Each drive wheel of a small AGV runs on two sealed ball bearings on a fixed 20 mm axle. Distance pieces must keep the bearings in place along it.

Measured from the middle of the axle, the gaps to fill are 86 to 116 mm and 128 to 158 mm, the same on both sides. The first lies between a shim on the motor box's wall and the inner bearing, the second between the two bearings. Beyond the outer bearing a circlip closes the stack.

The bearings' inner rings are about 27 mm across, with the seals next to them. The parts that turn with the wheel leave a 37 mm bore round the axle. Side load is about 250 N when the wheel scrubs.

Fitters will pull these off by hand after years in dusty halls. We need 800 a year.

Both gaps are 30 mm, so one ring serves all four places and can't be mixed up at assembly.

Its outside is 26 mm. That bears on the inner rings only, staying 0.5 mm inside their edge and off the seals. It also leaves 5.5 mm to the parts that turn. The bore is 20.2 mm, so the ring slides on the axle by hand.

The wall is then 2.9 mm, with an area of 210 mm². The 250 N side load causes little more than 1 MPa, so plain S235 is enough.

The ring is turned from tube, which leaves little to cut, and both faces can be made square to the bore so that the bearings aren't tilted. Zinc plating keeps it from rusting to the axle.

The part in FreeCAD (millimetres):

```python
"""Axle spacer."""

import FreeCAD as App
import Part
from FreeCAD import Vector

BOX_HALF = 85
WHEEL_BEARING = (20, 42, 12)
HUB_X = 111
HUB_LENGTH = 61
HUB_LIP = 2
CLIP_X = HUB_X + HUB_LENGTH - HUB_LIP
SHIM_T = 1  # a pack that takes up the folded box's tolerance
SPACER_LENGTH = (CLIP_X - BOX_HALF - SHIM_T - 2 * WHEEL_BEARING[2]) / 2


def ring(bore, outside, height):
    body = Part.makeCylinder(outside / 2, height)
    hole = Part.makeCylinder(bore / 2, height + 2, Vector(0, 0, -1))
    return body.cut(hole)


AXLE_SPACER = (20.2, 26, SPACER_LENGTH)

result = ring(*AXLE_SPACER)
Part.show(result)
```
